A chain drive needs its gearbox to move for tensioning. This part carries the gearbox and slides in a pocket of the frame's side plate.

Datum: output shaft axis and gearbox mounting face; x points away from the driven wheel, z toward the chain; mm.

- Gearbox: 80 pilot, four 9 mm holes on a 120 circle at 45°.
- Pocket: 18 deep, x = −65 to 76, 181 high, corner radius 10.5.
- Clamping: slots in the pocket's floor take M10 screws at (±43, 78), (−10, −78) and (43, −78).
- Tensioning: two M8 screws enter along x from the +x side, at y = ±32, z = 10.
- Other frame parts end flush with the mounting face and reach to x = −61.

The part must move 4 toward the wheel and 10 away. The chain pulls up to 8.4 kN toward the wheel at z = 58, in one strand that leaves the sprocket at y = 55 or −55, depending on the direction of drive. 400 a year.

The plate fills the pocket's 18 mm depth and lies flush with the frame. It is 180 mm high, guided with 1 mm of play, and 120 mm long, which leaves room for the travel at both ends.

Chain pull acts 58 − 18 = 40 mm out from the pocket's floor, so it tips the plate with 8.4 kN × 40 mm = 336 N·m. The clamp screws and the pocket's floor take that. If the clamping slipped, the two M8 screws would not share the pull: the plate would turn within its play and hang on the one nearer the taut strand, with 8.4 kN, about 230 MPa. Screws of class 8.8 bear that. Their threads are 22 mm deep and stop short of the pilot bore.

Slid fully toward the wheel, the inner edge reaches x = −64 and would rub on the frame parts that end at −61. A relief 6 mm wide and 1 mm deep lets it pass.

The blank is laser-cut from S355, then faced so that it slides flat. The 80 mm pilot is bored to H7, and all gearbox and clamp screws go into threads in the plate.

The part in CadQuery (millimetres):

```python
"""Gearbox plate. The gearbox sits on z = 0; the tension screws enter at +x."""

from math import cos, radians, sin
import cadquery as cq

BREAK = 0.5
PITCH = {3: 0.5, 4: 0.7, 5: 0.8, 6: 1, 8: 1.25, 10: 1.5, 12: 1.75}
TAP_DRILL = {3: 2.5, 4: 3.3, 5: 4.2, 6: 5, 8: 6.8, 10: 8.5, 12: 10.2}
MOUNT_W, MOUNT_H, MOUNT_T, MOUNT_R = 120, 180, 18, 10
MOUNT_SCREW_X, MOUNT_SCREW_Y, TENSION_SPAN, TENSION_DEPTH = 43, 78, 64, 10
MOUNT_SCREW_CLEAR_X = -10  # one clamp screw stands nearer the middle, where a key passes under the chain
MOUNT_RELIEF_W, MOUNT_RELIEF_DEPTH = 6, 1  # along its inner edge, which slides past the ends of other frame parts
GEARBOX_PILOT = 80
GEARBOX_PCD = 120


def polar(r, angle):
    return r * cos(radians(angle)), r * sin(radians(angle))


def bolt_circle(pcd, count, start=0):
    return [polar(pcd / 2, start + 360 * i / count) for i in range(count)]


def blind_thread(points, d, depth):
    """A tapped hole at the current points, drilled three pitches deeper."""
    return points.cboreHole(TAP_DRILL[d], d, depth, depth + 3 * PITCH[d])


GEARBOX_SCREW_SPOTS = bolt_circle(GEARBOX_PCD, 4, 45)
MOUNT_SCREW_SPOTS = [(MOUNT_SCREW_X, MOUNT_SCREW_Y), (-MOUNT_SCREW_X, MOUNT_SCREW_Y), (MOUNT_SCREW_CLEAR_X, -MOUNT_SCREW_Y), (MOUNT_SCREW_X, -MOUNT_SCREW_Y)]
TENSION_YS = (-TENSION_SPAN / 2, TENSION_SPAN / 2)
TENSION_THREAD_L = 22

relief = (
    cq.Workplane("XY", origin=(-MOUNT_W / 2, 0, 0))
    .box(MOUNT_RELIEF_W, MOUNT_H, MOUNT_RELIEF_DEPTH, centered=(False, True, False))
)

plate = (
    cq.Workplane("XY")
    .box(MOUNT_W, MOUNT_H, MOUNT_T, centered=(True, True, False))
    .edges("|Z")
    .fillet(MOUNT_R)
    .cut(relief)
    .copyWorkplane(cq.Workplane("YX"))
    .pushPoints([(0, 0)])
    .cskHole(GEARBOX_PILOT, GEARBOX_PILOT + 2 * BREAK, 90)
)

for spots, d in ((GEARBOX_SCREW_SPOTS, 8), (MOUNT_SCREW_SPOTS, 10)):
    plate = plate.copyWorkplane(cq.Workplane("XY", origin=(0, 0, MOUNT_T))).pushPoints(spots).hole(d)

tension_points = (
    plate.copyWorkplane(cq.Workplane("YZ", origin=(MOUNT_W / 2, 0, 0)))
    .pushPoints([(y, TENSION_DEPTH) for y in TENSION_YS])
)
plate = blind_thread(tension_points, 8, TENSION_THREAD_L)

result = plate
```
